Two battery packs, each 80 x 200 x 70 mm and 2 kg, with edges rounded to 5 mm, ride side by side on top of a drone's plastic tank, their centrelines 40.5 mm either side of the middle. This part holds them there. It lies in a channel 188 mm wide between its sides and open at the tail, where the packs are lifted slightly and slid out by hand, without tools.

From the packs' common centre, four M4 brass inserts with 9 mm flanges sit flush in the channel floor at (±84.5, ±83). Moulding shrinkage can put their spacing up to 2.7 mm out. Two 20 mm straps cross over both packs 49 mm fore and aft of the centre, and grooves in the floor let them pass beneath. The packs must not slide when the aircraft brakes, nor rub on metal. Rain and spray reach it; 300 a year.

One bent sheet does this without a tool. It is 5052-H32, 1.2 mm thick, which bends without cracking at a 1.5 mm inside radius, and it is anodised after laser cutting.

The floor is 182 mm wide, 3 mm clear of the channel on each side. Four lips, 40 mm wide and 12 mm high, stand at the ends of the packs with 204 mm between them. Lined with 1 mm foam, they leave a pack 1 mm at each end, and it lifts out over them.

The screw holes are 7 mm for M4 screws under 12 mm washers, which takes up the inserts' error. The sheet still bears on the 9 mm brass flanges, so tightening does not pull the inserts out. Four slots, 5 mm wide, let the straps through beside the packs. Fourteen slanted slots in the floor save about 21 g. Foam strips stuck to the floor keep the packs off its metal. The lips need the same care: the packs can shift against them and are drawn out over their edges, where bare, square-cornered sheet could cut them, and a cut battery pack can catch fire. So the lips' top corners are rounded to 5 mm, and all edges are deburred after laser cutting. A piece of self-adhesive 1 mm foam, 40 x 18 mm, is folded over each lip, up the inner face and down the outer, so that a pack drawn out over it doesn't peel it off. The foam takes 1 mm at each end: with the lips only 202 mm apart, a pack would have no play.

CAD program (FreeCAD, mm):

```python
"""Battery tray."""

import FreeCAD as App
import Part
from FreeCAD import Vector
from math import sqrt

Z = Vector(0, 0, 1)
SIDES = (1, -1)
TANK_CLEAR = 7
PACK, PACK_X, PACK_Y = (80, 200, 70), 40.5, -52
TRAY_T, TRAY_HALF, TRAY_BEND_R, TRAY_LIP = 1.2, 91, 1.5, (40, 12)  # the lips stop the packs fore and aft
LIP_CORNER, LIP_FOAM = 5, 1  # foam folded over each deburred lip keeps the packs off its metal
TRAY_END = PACK[1] / 2 + 1 + LIP_FOAM - TRAY_BEND_R
TRAY_SCREWS = [(sx * 84.5, PACK_Y + sy * 83) for sx in SIDES for sy in SIDES]
STRAP_YS = [PACK_Y + s * 49 for s in SIDES]
STRAP_W = 20
STRAP_SLOT = 5
STRAP_X = PACK_X + PACK[0] / 2


def slot(x, y, centres, wide, angle):
    """A slot's cutter through the floor, its length given between the end centres."""
    a, r = centres / 2, wide / 2
    wire = Part.Wire([
        Part.LineSegment(Vector(-a, -r, 0), Vector(a, -r, 0)).toShape(),
        Part.Arc(Vector(a, -r, 0), Vector(a + r, 0, 0), Vector(a, r, 0)).toShape(),
        Part.LineSegment(Vector(a, r, 0), Vector(-a, r, 0)).toShape(),
        Part.Arc(Vector(-a, r, 0), Vector(-a - r, 0, 0), Vector(-a, -r, 0)).toShape(),
    ])
    cutter = Part.Face(wire).extrude(Z * (TRAY_T + 2))
    cutter.Placement = App.Placement(Vector(x, y, -1), App.Rotation(Z, angle))
    return cutter


def tray_floor():
    floor = Part.makeBox(2 * TRAY_HALF, 2 * TRAY_END, TRAY_T, Vector(-TRAY_HALF, -TRAY_END, 0))
    floor = floor.makeFillet(8, [e for e in floor.Edges if e.BoundBox.ZLength > TRAY_T / 2])
    cutters = [Part.makeCylinder(TANK_CLEAR / 2, TRAY_T + 2, Vector(x, y - PACK_Y, -1)) for x, y in TRAY_SCREWS]
    cutters += [slot(s * (STRAP_X + STRAP_SLOT / 2), y - PACK_Y, STRAP_W, STRAP_SLOT, 90)
                for s in SIDES for y in STRAP_YS]
    for s in SIDES:
        cutters += [slot(s * 38, 24 * k, 60 - 8, 8, s * 30) for k in range(-3, 4)]
    return floor.cut(cutters)


(width, high), outer = TRAY_LIP, TRAY_BEND_R + TRAY_T


def at(y, z):
    """A point of the lip's profile, from the centre line of its bend."""
    return Vector(PACK_X - width / 2, TRAY_END + y, outer + z)


mid_out, mid_in = outer / sqrt(2), TRAY_BEND_R / sqrt(2)
profile = Part.Wire([
    Part.Arc(at(0, -outer), at(mid_out, -mid_out), at(outer, 0)).toShape(),
    Part.LineSegment(at(outer, 0), at(outer, high - outer)).toShape(),
    Part.LineSegment(at(outer, high - outer), at(TRAY_BEND_R, high - outer)).toShape(),
    Part.LineSegment(at(TRAY_BEND_R, high - outer), at(TRAY_BEND_R, 0)).toShape(),
    Part.Arc(at(TRAY_BEND_R, 0), at(mid_in, -mid_in), at(0, -TRAY_BEND_R)).toShape(),
    Part.LineSegment(at(0, -TRAY_BEND_R), at(0, -outer)).toShape(),
])
lip = Part.Face(profile).extrude(Vector(width, 0, 0))
lips = [lip, lip.mirror(Vector(0, 0, 0), Vector(1, 0, 0))]
lips += [other.mirror(Vector(0, 0, 0), Vector(0, 1, 0)) for other in lips]

piece = tray_floor().fuse(lips).removeSplitter()
corners = [e for e in piece.Edges if e.CenterOfMass.z > high - 0.01 and abs(e.Length - TRAY_T) < 0.01]
piece = piece.makeFillet(LIP_CORNER, corners)  # the packs are drawn out over the lips

result = piece
Part.show(result)
```
